Yearly need: 400. The part swings on a robot's bend joint and carries the drive of the tool flange. Origin: wrist centre, where the bend axis (upward) and the flange axis (forward) cross.

- Bend reducer's output: 104 in diameter, facing down at height 18, with M6 threads at 30° steps on a 68 circle. A shaft to the flange passes under the front one.
- Fixed drum above, from height 49; the bend reducer's fixed flange, 138 in diameter, stands out of it down to height 48. Fixed gear case 84 behind, 78 wide. Swing ±120°.
- Cross shaft's foot bearing: 10 × 22 × 6, height −26 to −20.
- Flange shaft's bearings: 12 × 24 × 6, at 28 to 34 and 76 to 82 forward.
- Flange reducer: seat 92 forward, flange 107, ten M4 on 96. The tool flange, 148 in diameter, begins at 128.
- Load 30 kg, 250 ahead and 100 off the axis; 280 N m peak in bend.
- Mitre gears inside need exact, lasting centres.

Two bored axes have to stay square and the bearings tight, or the mitre gears lose their mesh. Ductile iron expands almost as steel does, so the bearing fits hold when warm. The part is short, so the extra weight over aluminium is accepted. It is sand cast round two cores and bored on both axes.

A barrel 122 mm in diameter sits on the bend axis, with about 8 mm of wall round the reducer's output. It ends at height 46, 3 mm below the drum and 2 mm below the reducer's fixed flange, and its 61 mm radius clears the gear case. A neck leads forward and flares to 148 mm, to meet the tool flange with 1 mm of air.

Eleven of the twelve places on the reducer's output take a screw, from below. The front one stays empty, because the flange shaft passes there. A circlip groove in front of the forward bearing holds the flange shaft in place.

The model, in FreeCAD:

```python
"""Inner wrist."""

import math
import FreeCAD as App
import Part
from FreeCAD import Vector

TOP = App.Placement()
BOTTOM = App.Placement(Vector(0, 0, 0), App.Rotation(Vector(1, 0, 0), 180))
LEFT = App.Placement(Vector(0, 0, 0), App.Rotation(Vector(0, 0, 1), -90) * App.Rotation(Vector(1, 0, 0), 90))
FRONT = App.Placement(Vector(0, 0, 0), App.Rotation(Vector(1, 0, 0), 90))
STOCK = 3
LEAD_IN = 0.5
TIGHT = 0.01
END_PLAY = 0.1
DRILL_POINT = 140
METRIC = {4: (0.7, 3.3, 4.5, 8), 6: (1, 5, 6.6, 11)}  # pitch, core, clear, counterbore
CLIP_24_GROOVE, CLIP_24_THICK = 25.2, 1.2  # DIN 472
WAVE_32_LENGTH, WAVE_32_OUTPUT, WAVE_32_OUTPUT_CIRCLE, WAVE_32_OUTPUT_COUNT = 44, 104, 68, 12
WAVE_25_FLANGE, WAVE_25_CASE_CIRCLE, WAVE_25_CASE_COUNT = 107, 96, 10
B6901_OUTSIDE, B6901_WIDTH = 24, 6
B6900_OUTSIDE, B6900_WIDTH = 22, 6
SETTING = 1
WRIST_MITRE_BACK, BEND_WHEEL_BACK = 27, 27  # from the cones' apex
TRANSFER_MODULE, TRANSFER_TEETH = 1.5, 30


def polar(radius, angle):
    return radius * math.cos(math.radians(angle)), radius * math.sin(math.radians(angle))


def bolt_circle(diameter, count, first=0):
    return [polar(diameter / 2, first + 360 * k / count) for k in range(count)]


def roundings(points):
    """Start, middle and end of each corner's arc."""
    arcs = []
    for before, here, after in zip(points[-1:] + points[:-1], points, points[1:] + points[:1]):
        spot = Vector(here[0], 0, here[1])
        radius = here[2] if len(here) > 2 else 0
        if not radius:
            arcs.append((spot, spot, spot))
            continue
        into = (spot - Vector(before[0], 0, before[1])).normalize()
        out = (Vector(after[0], 0, after[1]) - spot).normalize()
        angle = into.getAngle(out)
        run = radius * math.tan(angle / 2)
        middle = spot + (out - into).normalize() * (radius / math.cos(angle / 2) - radius)
        arcs.append((spot - into * run, middle, spot + out * run))
    return arcs


def outline(points):
    arcs = roundings(points)
    edges = []
    for (start, middle, end), (following, _, _) in zip(arcs, arcs[1:] + arcs[:1]):
        if (end - start).Length > 1e-4:
            edges.append(Part.Arc(start, middle, end).toShape())
        if (following - end).Length > 1e-4:
            edges.append(Part.LineSegment(end, following).toShape())
    return Part.Wire(edges)


def spun(profile, side=TOP, at=(0, 0), start=0):
    """An anticlockwise (radius, z) outline turned about the side's z, from the start angle."""
    solid = Part.Face(outline(profile)).revolve(Vector(0, 0, 0), Vector(0, 0, 1), 360)
    solid.Placement = side * App.Placement(Vector(at[0], at[1], 0), App.Rotation(Vector(0, 0, 1), start))
    return solid


def bore(side, d, floor, top, seat=False):
    """A seat has a lead-in."""
    r = d / 2
    if seat:
        mouth = [(r, top - LEAD_IN), (r + LEAD_IN + 0.2, top + 0.2), (0, top + 0.2)]
    else:
        mouth = [(r, top), (0, top)]
    return spun([(0, floor), (r, floor)] + mouth, side)


def holes(side, d, points, top, depth, tap=0, thread=0, counterbore=0, sunk=0):
    mouth = top + STOCK
    steps = [(0, top - depth - d / 2 / math.tan(math.radians(DRILL_POINT / 2))), (d / 2, top - depth)]
    if tap:
        steps += [(d / 2, top - thread), (tap / 2, top - thread)]
    if counterbore:
        steps += [(steps[-1][0], top - sunk), (counterbore / 2, top - sunk)]
    steps += [(steps[-1][0], mouth), (0, mouth)]
    return [spun(steps, side, at) for at in points]


def tapped(side, size, points, top, grip, depth=None):
    pitch, core, _, _ = METRIC[size]
    return holes(side, core, points, top, depth or round(grip + 4 * pitch, 1), size, round(grip + 2 * pitch, 1))


def clear(side, size, points, top, depth, sunk):
    _, _, through, counterbore = METRIC[size]
    return holes(side, through, points, top, depth + 1, counterbore=counterbore, sunk=sunk)


PLUG_THREAD = 10  # screw plugs M10 x 1


def port(side, at, top, depth, wall=7):
    """A thread for a taper plug, which ends flush."""
    return holes(side, PLUG_THREAD - 1, [at], top, depth, PLUG_THREAD, wall + 3)


def clip_groove(side, groove, thick, z):
    return bore(side, groove, z - END_PLAY / 2, z + thick + END_PLAY / 2)


def zero_mark(side, at, top):
    """One of two dimples that line up when a joint stands at zero."""
    return holes(side, 3, [at], top, 1.5)


IDLER_UP = TRANSFER_MODULE * TRANSFER_TEETH
CHEEK_UP = 2 * IDLER_UP
MITRE_SEAT, WHEEL_SEAT = WRIST_MITRE_BACK + SETTING, BEND_WHEEL_BACK + SETTING  # the shoulders behind the gears' shims
BEND_SEAT = CHEEK_UP - WHEEL_SEAT
BEND_FACE = BEND_SEAT - WAVE_32_LENGTH
RELIEF = 0.5
CROSS_FOOT = -20
SWIVEL_SEAT = 92  # the flange reducer's seat, before the wrist centre
SWIVEL_RECESS = SWIVEL_SEAT - 4
SWIVEL_RACES = [MITRE_SEAT, 76]  # between a lip and a circlip in the inner wrist
SWIVEL_CLIP = SWIVEL_RACES[1] + B6901_WIDTH + END_PLAY / 2
INNER_BARREL, INNER_TOP, INNER_UNDER, INNER_SCREW_SEAT, NOSE_RIM = 122, 46, -44, -37, 127
TOOL_DISC = 148
INNER_SCREWS = [(x, y) for x, y in bolt_circle(WAVE_32_OUTPUT_CIRCLE, WAVE_32_OUTPUT_COUNT) if abs(x) > 1 or y < 0]  # none where the swivel shaft passes


def inner_wrist_outside():
    """A barrel on the bend axis, with a neck that flares to the flange."""
    r = INNER_BARREL / 2
    barrel = spun([(0, INNER_UNDER - 2), (r - 8, INNER_UNDER + 1, 14), (r, 0), (r - 1.5, INNER_TOP + STOCK), (0, INNER_TOP + STOCK)], start=15)
    neck = spun([(0, 30), (38, 30), (42, 75, 3), (56, 78.5, 5), (60, 102, 25), (TOOL_DISC / 2, 117, 5), (TOOL_DISC / 2, NOSE_RIM), (0, NOSE_RIM)], FRONT, start=60)
    return barrel.fuse(neck).removeSplitter()


BARREL_PORT, BARREL_PORT_FACE, NECK_PORT, NECK_PORT_FACE = (0, -18.5), 44.5, (87, 0), 57

cuts = [
    bore(TOP, INNER_BARREL + 2, INNER_TOP, INNER_TOP + STOCK + 1),
    bore(TOP, WAVE_32_OUTPUT, BEND_FACE, INNER_TOP, seat=True),
    bore(TOP, 50, CROSS_FOOT, BEND_FACE),
    bore(TOP, B6900_OUTSIDE - TIGHT, CROSS_FOOT - B6900_WIDTH, CROSS_FOOT, seat=True),
    bore(TOP, 19, CROSS_FOOT - B6900_WIDTH - RELIEF, CROSS_FOOT - B6900_WIDTH),
]
cuts += zero_mark(TOP, (0, -NECK_PORT[0]), NECK_PORT_FACE)
cuts += zero_mark(TOP, (0, 4 - NOSE_RIM), TOOL_DISC / 2)
cuts += [
    bore(FRONT, WAVE_25_FLANGE, SWIVEL_SEAT, NOSE_RIM, seat=True),
    bore(FRONT, 90, SWIVEL_RECESS, SWIVEL_SEAT),
    bore(FRONT, B6901_OUTSIDE, SWIVEL_RACES[0], SWIVEL_RECESS, seat=True),
    bore(FRONT, B6901_OUTSIDE - 3, 20, SWIVEL_RACES[0]),
    clip_groove(FRONT, CLIP_24_GROOVE, CLIP_24_THICK, SWIVEL_CLIP),
]
cuts += tapped(LEFT, 6, [NECK_PORT], NECK_PORT_FACE, 6, depth=22)
cuts += tapped(FRONT, 4, bolt_circle(WAVE_25_CASE_CIRCLE, WAVE_25_CASE_COUNT, 180 / WAVE_25_CASE_COUNT), SWIVEL_SEAT, 8.5)
cuts += clear(BOTTOM, 6, INNER_SCREWS, -INNER_UNDER, BEND_FACE - INNER_UNDER, INNER_SCREW_SEAT - INNER_UNDER)
cuts += port(BOTTOM, BARREL_PORT, BARREL_PORT_FACE, BARREL_PORT_FACE + CROSS_FOOT + 1)

wrist = inner_wrist_outside()
for cut in cuts:
    wrist = wrist.cut(cut)

result = wrist.removeSplitter()
Part.show(result)
```
